This body holds the gear train of a right-angle driven tool holder, 300 a year, in coolant. Measure x from the mid-plane, y from the front edge of the 78 x 127 mm plate bolted on top, and z from 89 mm below that joint: the spindle lies at z 26.5 in bearings of 28 mm (y 22 to 29) and 30 mm (y 57 to 71) behind M34 x 1 and M38 x 1 retainers, the front one with a 48.6 mm head, and a lay shaft at z 72.5 in 24 mm bearings under M26 x 1 caps. Two 48 mm gears (y 35 to 55 with hubs) and a 37.6 mm bevel gear drop in from above, meeting an input gear at y 81; the plate brings five M6 screws, two 6 mm dowels and M8 bolts at x ±22.5, y 20 and 102. Thrust is 800 N either way, the rear chuck needs 24 mm of free radius behind y 80, and grease needs a way in and an M8 x 1 vent.

Bearing seats must stay true, so the body is 42CrMo4, roughed from a block and stress relieved before the joint face and seats are finished.

The 28 mm spindle bore runs through and steps up to 30 mm at the rear, so one holding can grind both seats. The 1 mm step is the thrust shoulder: less the bearing's chamfer, 800 N on about 77 mm2 is 10 MPa.

Gears enter through slots of 52 x 20 and 41 x 20 mm, open to the top, with round ends left by the cutter. The deeper slot stops 0.5 mm under the lower gear and leaves a 2 mm floor, the price of a shallow foot.

That foot is 64 mm wide and ends at y 80. Behind it the underside rises to z 51, which frees the chuck. M8 heads sink 8.5 mm into the foot and the overhang. A 3 mm deep channel in the joint face leads grease to the input gear's well, and a 3.5 mm hole vents the spindle bore to the side plug.

The model, in build123d:

```python
"""Housing."""

from math import radians, tan
from typing import NamedTuple
from build123d import *

class Ring(NamedTuple):
    bore: float
    d: float
    width: float


class Thread(NamedTuple):
    d: float
    pitch: float
    length: float


class Bevel(NamedTuple):
    module: float
    teeth: int
    mate_teeth: int
    face: float
    crown_d: float
    hub_d: float
    bore: float
    length: float
    mounting: float  # from the back face to the mate's axis


EDGE, LEAD = 0.5, 0.3  # chamfers of turned ends and hole mouths, and lead-ins of seats
LAY_BEARING = Ring(9, 24, 7)
FRONT_BEARING, NOSE_BEARING = Ring(15, 28, 7), Ring(17, 30, 7)  # 6902, 7903
GLAND_DEPTH = 1.6
SPINDLE_Z, INPUT_Y = 26.5, 81
SPUR_MODULE, SPUR_TEETH = 1, 46
LAY_Z = SPINDLE_Z + SPUR_MODULE * SPUR_TEETH
MITRE = Bevel(module=1.5, teeth=24, mate_teeth=24, face=7.5, crown_d=37.6, hub_d=24, bore=12, length=12, mounting=26)
SPUR_FACE, SPUR_HUB = 8, Ring(16, 27, 14)
MITRE_BACK_Y = INPUT_Y - MITRE.mounting
SPUR_Y = MITRE_BACK_Y - SPUR_HUB.width  # the front of both spur gears' teeth
WIDTH, LENGTH, HOUSING_H, FRONT_Y = 78, 127, 89, 7
FOOT_W, FOOT_H, FOOT_CHAMFER, FOOT_END_Y = 64, 37, 6, 80
SHOULDER_Z = FOOT_H + (WIDTH - FOOT_W) / 2
OVERHANG_Z, SLOPE_Y, SLOPE_ANGLE = 51, 112, 30
SLOPE_TOP_Z = OVERHANG_Z + (LENGTH - SLOPE_Y) / tan(radians(SLOPE_ANGLE))
SCREW_X, SCREW_ROWS = 25.5, (31, 66.5, 117)
FLUSH_SCREWS = [(SCREW_X, SCREW_ROWS[0]), (-SCREW_X, SCREW_ROWS[1]), (SCREW_X, SCREW_ROWS[2]),
                (-SCREW_X, SCREW_ROWS[2])]
SUNK_SCREW = (SCREW_X, SCREW_ROWS[1])
JOINT_TAP = Thread(6, 1, 11)
DOWELS = [(-31, 35), (31, 92)]
DOWEL_HOLE_D = 5.99
DOWEL_SUNK = 12
DOWEL_PILOT_D = 5.8
REAM_PAST = 1  # a reamer goes so far past its pin, and the drill so far past the reamer
BOLT_X = 22.5
BOLT_ROWS = (20, 102)
BOLTS = [(x, y) for y in BOLT_ROWS for x in (-BOLT_X, BOLT_X)]
M8_HOLE_D, BOLT_SEAT_D, BOLT_SEAT_DEPTH = 8.5, 14, 8.5
BOLT_ENTRIES = [(BOLTS[:2], 0), (BOLTS[2:], OVERHANG_Z)]  # places, and the face that the heads sink into
DRAW = 0.5  # a seat ends so far inside what is clamped on it
RETAINER_HEAD_T = 6.5
RETAINER_THREAD = Thread(34, 1, 5.5)
RETAINER_NOSE_L = 3
RETAINER_ROOM = (49, RETAINER_HEAD_T + 0.3)  # the head stays off this floor
RETAINER_L = RETAINER_HEAD_T + RETAINER_THREAD.length + RETAINER_NOSE_L
RING_THREAD, RING_L = Thread(38, 1, 6), 9
SHOULDER_Y = FOOT_END_Y - RING_L
ABUTMENT_Y = SHOULDER_Y - 2 * NOSE_BEARING.width
CAP_D = 28.5
CAP_THREAD = Thread(26, 1, 7)
REAR_CAP_Y = 115
REAR_CAP_GLAND_D = 23
RETAINER_TAP, RING_TAP, LAY_TAP = RETAINER_THREAD._replace(length=13), RING_THREAD._replace(length=7), CAP_THREAD._replace(length=8.5)
RING_ROOM_DEPTH = RING_L + DRAW  # the ring seats on the bearings, not on this floor
SPOT_FACE_D, REAR_CAP_MOUTH = CAP_D + 1, (REAR_CAP_GLAND_D + 2 * GLAND_DEPTH, 3)
SLOT_W, SPUR_SLOT_Y, SPUR_FLOOR_Z = 20, SPUR_Y + SPUR_FACE / 2, 2
GEAR_SLOTS = [(INPUT_Y - 20, 41, LAY_Z - 24), (SPUR_SLOT_Y, 52, SPUR_FLOOR_Z)]  # y, length, floor
WELL_D, WELL_MOUTH_D, WELL_FLOOR_Z = 34, 40, 55
PLUG_TAP = Thread(8, 1, 9.5)
PORT_DEPTH = 11.5
PASSAGE_D = 5
FEED_X, CHANNEL_DEPTH = 28, 3
PLUG_Y, DRAIN_D = 31, 3.5


def rearward(y, z):
    """A place on a level axis, with the piece's z toward the rear."""
    return Location((0, y, z), (-90, 0, 0))


def forward(y, z):
    return Location((0, y, z), (90, 0, 0))


def core_d(thread):
    return round(thread.d - thread.pitch, 1)


def drill_depth(thread):
    return thread.length + 2 * thread.pitch


def tapped_hole(thread):
    Hole(thread.d / 2, thread.length)
    Hole(core_d(thread) / 2, drill_depth(thread))


def tapped_seat(thread, depth, d):
    """A chamfered thread, its core to this depth, and there the lead-in of a bearing seat."""
    CounterSinkHole(thread.d / 2, thread.d / 2 + LEAD, thread.length, 90)
    Hole(core_d(thread) / 2, depth)
    with Locations((0, 0, -depth)):
        CounterSinkHole(d / 2, d / 2 + LEAD, EDGE, 90)


def mouth(d, size=LEAD):
    Cone(d / 2, d / 2 + size, size, align=(Align.CENTER, Align.CENTER, Align.MAX), mode=Mode.SUBTRACT)


def reamed_hole(d, pilot_d, pin_depth):
    Hole(d / 2, pin_depth + REAM_PAST)
    Hole(pilot_d / 2, pin_depth + 2 * REAM_PAST)


def port():
    CounterSinkHole(PLUG_TAP.d / 2, PLUG_TAP.d / 2 + EDGE, PLUG_TAP.length, 90)
    Hole(core_d(PLUG_TAP) / 2, PORT_DEPTH)


def housing_section():
    """(x, z) round the front face."""
    right = [(FOOT_W / 2 - FOOT_CHAMFER, 0), (FOOT_W / 2, FOOT_CHAMFER), (FOOT_W / 2, FOOT_H),
             (WIDTH / 2, SHOULDER_Z), (WIDTH / 2, HOUSING_H)]
    return right + [(-x, z) for x, z in reversed(right)]


with BuildPart() as housing:
    with BuildSketch(Plane.XZ.offset(-FRONT_Y)):
        Polygon(*housing_section(), align=None)
    extrude(amount=FRONT_Y - LENGTH)
    with BuildSketch(Plane.YZ):
        Polygon((FOOT_END_Y, 0), (LENGTH, 0), (LENGTH, SLOPE_TOP_Z), (SLOPE_Y, OVERHANG_Z), (FOOT_END_Y, OVERHANG_Z), align=None)
    extrude(amount=WIDTH, both=True, mode=Mode.SUBTRACT)
    front, foot_end, _ = housing.faces().filter_by(Axis.Y).sort_by(Axis.Y)
    sides = [e for e in housing.edges() if abs(e.center().X) > FOOT_W / 2 and e.center().Y > FOOT_END_Y + EDGE]
    chamfer([*front.edges(), *foot_end.edges().sort_by(Axis.Z)[:-1], *sides], EDGE)
    for y, length, floor in GEAR_SLOTS:  # the gears drop in through these
        with BuildSketch(Plane(origin=(0, y, floor))):
            SlotOverall(length, SLOT_W)
        extrude(amount=HOUSING_H, mode=Mode.SUBTRACT)
    with Locations((0, INPUT_Y, HOUSING_H)):
        CounterSinkHole(WELL_D / 2, WELL_MOUTH_D / 2, HOUSING_H - WELL_FLOOR_Z, 90)
    with Locations(forward(FRONT_Y, SPINDLE_Z)):
        Hole(RETAINER_ROOM[0] / 2, RETAINER_ROOM[1])
        tapped_seat(RETAINER_TAP, RETAINER_L, FRONT_BEARING.d)
        Hole(FRONT_BEARING.d / 2)  # ground to H5
    with Locations(rearward(FOOT_END_Y, SPINDLE_Z)):
        tapped_seat(RING_TAP, RING_ROOM_DEPTH, NOSE_BEARING.d)
        Hole(NOSE_BEARING.d / 2, FOOT_END_Y - ABUTMENT_Y)  # ground to JS5
    with Locations(rearward(LENGTH, LAY_Z)):
        CounterBoreHole(LAY_BEARING.d / 2, SPOT_FACE_D / 2, LENGTH - REAR_CAP_Y)
    with Locations(forward(FRONT_Y, LAY_Z), rearward(REAR_CAP_Y, LAY_Z)):
        tapped_seat(LAY_TAP, drill_depth(LAY_TAP), LAY_BEARING.d)
    with Locations(rearward(REAR_CAP_Y, LAY_Z)):
        CounterSinkHole(REAR_CAP_MOUTH[0] / 2, REAR_CAP_MOUTH[0] / 2 + EDGE, REAR_CAP_MOUTH[1], 90)
    with BuildSketch(Plane.XY.offset(HOUSING_H)):  # leads the grease from the plate into the well
        SlotCenterPoint(((WELL_D / 2 + FEED_X) / 2, INPUT_Y), (FEED_X, INPUT_Y), PASSAGE_D)
    extrude(amount=-CHANNEL_DEPTH, mode=Mode.SUBTRACT)
    with Locations(Location((FOOT_W / 2, PLUG_Y, SPINDLE_Z), (0, 90, 0))):
        port()
        Hole(DRAIN_D / 2, FOOT_W / 2)
    for places, z in BOLT_ENTRIES:
        with Locations(*[Location((x, y, z), (180, 0, 0)) for x, y in places]):
            CounterBoreHole(M8_HOLE_D / 2, BOLT_SEAT_D / 2, BOLT_SEAT_DEPTH)
            mouth(BOLT_SEAT_D)
    with Locations((0, 0, HOUSING_H)):
        with Locations(*FLUSH_SCREWS, SUNK_SCREW):
            tapped_hole(JOINT_TAP)
        with Locations(*DOWELS):
            reamed_hole(DOWEL_HOLE_D, DOWEL_PILOT_D, DOWEL_SUNK)

result = housing.part
```
